Insulation for a washer door, please. The door is a welded stainless frame, 50 mm deep, with a sheet on each face. Two cross rails part it into three equal fields, each 1,558 wide and 337 high between the tubes. The inner sheet is sprayed with water at up to 70 °C; people touch the outer one, which should stay below 50 °C. The inner sheet goes on first. Your piece is then put in from the front, and the outer sheet is welded to the frame round it. After that nobody can get at it again, and the door travels up and down many times a day, so it mustn't slide or sag. Three go into each door, 120 a year.

The piece is sealed in for life beside hot steel, so it is closed-cell nitrile foam, good for 105 °C, which doesn't soak up water if a weld weeps. It is cut flat from sheet and glued to the inner skin, so that the door's movement can't shift it.

It measures 1,498 × 307 × 24 mm. That leaves 30 mm to the uprights and 15 mm to the rails, to keep the foam away from the heat when the outer sheet is welded on.

At 24 mm it fills about half the depth, and 26 mm of still air does the rest. Foam, air and outer surface together resist with roughly 0.67 + 0.17 + 0.13 m²K/W, so the outer sheet should be only some 7 °C above the room. The frame tubes bridge the foam and will be warmer.

The model, in CadQuery:

```python
"""Door mat."""

import cadquery as cq

RIB = 25
DOOR_H = 1132
DOOR_HALF = 829
DOOR_TUBE = 50
DOOR_RAIL = 30
DOOR_FIELDS = 3
DOOR_PITCH = (DOOR_H - DOOR_RAIL) / DOOR_FIELDS

thickness = RIB - 1
width = 2 * (DOOR_HALF - DOOR_TUBE - 30)
z = (DOOR_RAIL + 15, DOOR_PITCH - 15)

result = (
    cq.Workplane("XY", origin=(-thickness / 2, 0, z[0]))
    .rect(thickness, width)
    .extrude(z[1] - z[0])
)
```
